In a hand-worn gripper one sliding piece pulls three finger links at once. A rod driven by the wearer's wrist moves it.

Datum: the sliding axis, with x = 0 in the plane of the three link pivots; the rod is toward +x.
- Links: tongues 6 mm thick, with eyes 9.5 mm in radius, at radius 17.5, in planes 120° apart, one upward. They swing between 17° and 59° from the axis and run free.
- Rod: a fork with an 8.5 mm gap at x = 56.5. The gap is 9 mm deep behind the pivot, and the cheeks reach 8 mm past it toward the links.
- All pivots are bolts with a 9 × 17 mm shank; the nut locks on the shoulder.
- Guide: a hole of 14 mm, 14 mm long, its front mouth chamfered 0.5 mm. Over the 22.7 mm stroke its front face lies from x = 34.5 down to 11.8; keep 2 mm in reserve.
- Pull: 172 N.
- Dry, room temperature, 20 a year.

Everything the wearer's wrist gives passes through the tail, so the tail decides how this piece is printed. It is made in PLA lying on its side: the strands run along the shaft and round the tail's eye. Supports then touch the shaft only on a narrow flat, which stays clear of the guide.

The shaft is 13.6 mm for the 14 mm hole. It needs no key, as the links in their forks keep it from turning.

The tail is a tongue 7.7 mm thick. Beside its 9.3 mm hole about 27 mm² of plastic remains, the thinnest place: 172 / 27 = 6.4 MPa on average. It reaches 8 mm past the pivot, inside the rod's fork.

The head has three forks, each 17 mm wide like the shank, so the nuts cannot pinch the links. Their slots are 6.5 mm; the top one, which prints on supports, gets 0.3 mm more. The head ends at x = 9, which leaves 2.8 mm to the guide. The 2 mm blend between shaft and head fills the guide's mouth sooner, 2.1 mm past the end of the stroke, which just keeps the 2 mm in reserve.

CAD program (FreeCAD, mm):

```python
"""Slider. Origin on the axis, in the plane of the three finger pivots."""

import math
import FreeCAD as App
import Part
from FreeCAD import Vector

SLIDER_LENGTH = 56.5  # from the finger pivots to the tail hole
SLIDER_PIVOT_R = 17.5
FINGERS = {"top": 0, "near": 120, "far": 240}
PIVOT_HOLE = 9.3
LEAD_IN = 0.5
EYE_R, TONGUE = 10, 6
FREE_FORK, FREE_GAP = 17, 0.5  # as wide as the bolt's shank is long: the nut locks on the shoulder and the tongue runs free
SHAFT_D, SHAFT_NOSE, SHAFT_BLEND = 13.6, 1.5, 2
SHAFT_FLAT = 5.6  # along the far side, where the supports touch it, clear of the guide
LOBE_FRONT, LOBE_REAR, LOBE_FRONT_R, LOBE_REAR_R, LOBE_ROOT_R, LOBE_EDGE = -10, 9, 9, 9, 4, 2
LOBE_SLOT_R = 7
SUPPORT_ROOM = 0.3  # taken off the two running faces that print on supports, in the top fork and on the tongue
TAIL_TONGUE, TAIL_LEAD_IN = 8, 0.3
ROD_EYE_R = 8
ROD_SLOT_DEPTH = 9

ORIGIN = Vector(0, 0, 0)
X, Y, Z = Vector(1, 0, 0), Vector(0, 1, 0), Vector(0, 0, 1)
XY, XZ, YZ = (X, Y), (X, Z), (Y, Z)


def rounded(plane, corners):
    """A face through corners (u, v); a third number is that corner's radius."""
    points = [plane[0] * c[0] + plane[1] * c[1] for c in corners]
    starts, ends, arcs = [], [], []
    for i, corner in enumerate(corners):
        p = points[i]
        if len(corner) < 3:
            starts.append(p)
            ends.append(p)
            arcs.append(None)
            continue
        radius = corner[2]
        back = (points[i - 1] - p).normalize()
        ahead = (points[(i + 1) % len(points)] - p).normalize()
        half = back.getAngle(ahead) / 2
        length = radius / math.tan(half)
        middle = p + (back + ahead).normalize() * (radius / math.sin(half) - radius)
        starts.append(p + back * length)
        ends.append(p + ahead * length)
        arcs.append(Part.Arc(starts[i], middle, ends[i]).toShape())
    edges = []
    for i, arc in enumerate(arcs):
        if arc:
            edges.append(arc)
        edges.append(Part.LineSegment(ends[i], starts[(i + 1) % len(starts)]).toShape())
    return Part.Face(Part.Wire(edges))


def extrude_both(face, way):
    """The face extruded by the vector way to either side."""
    return face.translated(way * -1).extrude(way * 2)


def star(width, reach, root_r):
    """End view of three forks that run into each other with root_r."""
    side, corners = width / 2, []
    for turn in FINGERS.values():
        c, s = math.cos(math.radians(turn)), math.sin(math.radians(turn))
        for y, z, *radius in ((side, reach), (-side, reach), (-side, side / math.sqrt(3), root_r)):
            corners.append((y * c - z * s, y * s + z * c, *radius))
    return rounded(YZ, corners)


def third(reach):
    """End view of the 120 degrees that belong to the top finger."""
    return rounded(YZ, [(0, 0), (reach * math.sqrt(3), reach), (-reach * math.sqrt(3), reach)])


def flank_edges(part, width):
    """The edges that a part's side outline leaves on its flanks, which are width apart or more."""
    edges = [e for e in part.Edges if min(abs(p.y) for p in [e.CenterOfMass] + [v.Point for v in e.Vertexes]) > width / 2 - 0.01]
    # the edges as long as the whole lobe run along the roots, not round the outline
    return [e for e in edges if e.Length < LOBE_REAR - LOBE_FRONT - 0.01]


def cheek_edges(part, slot):
    """The edges round the noses of a fork's cheeks, beside a slot of that width."""
    return [e for e in part.Edges if type(e.Curve) is Part.Circle and abs(abs(e.CenterOfMass.y) - slot / 2) < 1e-3]


def pivot_hole(width, mouth=LEAD_IN):
    """A hole along y, with a lead-in at each mouth."""
    r, side = PIVOT_HOLE / 2, width / 2
    far = [(0, side + 0.2), (r + mouth + 0.2, side + 0.2), (r, side - mouth)]
    return rounded(XY, far + [(u, -v) for u, v in reversed(far)]).revolve(ORIGIN, Y, 360)


top = SLIDER_PIVOT_R + EYE_R
side = [(LOBE_FRONT, 0), (LOBE_REAR, 0), (LOBE_REAR, top, LOBE_REAR_R), (LOBE_FRONT, top, LOBE_FRONT_R)]
lobe = extrude_both(rounded(XZ, side), Y * top)
lobe = lobe.common(extrude_both(star(FREE_FORK, top + 1, LOBE_ROOT_R), X * top))
lobe = lobe.common(extrude_both(third(2 * top), X * top)).removeSplitter()
lobe = lobe.makeFillet(LOBE_EDGE, flank_edges(lobe, FREE_FORK))
slot = TONGUE + FREE_GAP
lobe = lobe.cut(Part.makeBox(3 * EYE_R, slot, top, Vector(-1.5 * EYE_R, -slot / 2, LOBE_SLOT_R)))
lobe = lobe.makeChamfer(LEAD_IN, cheek_edges(lobe, slot))
lobe = lobe.cut(pivot_hole(FREE_FORK).translated(Vector(0, 0, SLIDER_PIVOT_R)))

# the shaft, blended into a collar that sinks in the head, and its flat
end, r, collar = SLIDER_LENGTH + ROD_EYE_R, SHAFT_D / 2, SHAFT_D / 2 + SHAFT_BLEND + 0.2
side = [(LOBE_REAR - SHAFT_BLEND, 0), (end, 0), (end, r - SHAFT_NOSE), (end - SHAFT_NOSE, r), (LOBE_REAR, r, SHAFT_BLEND), (LOBE_REAR, collar), (LOBE_REAR - SHAFT_BLEND, collar)]
slider = rounded(XY, side).revolve(ORIGIN, X, 360)
flat = [(LOBE_REAR + SHAFT_BLEND, SHAFT_FLAT, SHAFT_BLEND), (end + 1, SHAFT_FLAT), (end + 1, 2 * collar), (LOBE_REAR + SHAFT_BLEND, 2 * collar)]
slider = slider.cut(extrude_both(rounded(XY, flat), Z * collar))
# flat tongue for the rod's fork
for y in (TAIL_TONGUE / 2 - SUPPORT_ROOM, -TAIL_TONGUE / 2 - SHAFT_D):
    slider = slider.cut(Part.makeBox(3 * EYE_R, SHAFT_D, 2 * SHAFT_D, Vector(SLIDER_LENGTH - ROD_SLOT_DEPTH, y, -SHAFT_D)))
slider = slider.cut(pivot_hole(TAIL_TONGUE - SUPPORT_ROOM, TAIL_LEAD_IN).translated(Vector(SLIDER_LENGTH, -SUPPORT_ROOM / 2, 0)))
slider = slider.multiFuse([lobe.rotated(ORIGIN, X, turn) for turn in FINGERS.values()]).removeSplitter()
slider = slider.cut(Part.makeBox(3 * EYE_R, slot, top, Vector(-1.5 * EYE_R, -slot / 2 - SUPPORT_ROOM, collar)))

result = slider.removeSplitter()
Part.show(result)
```
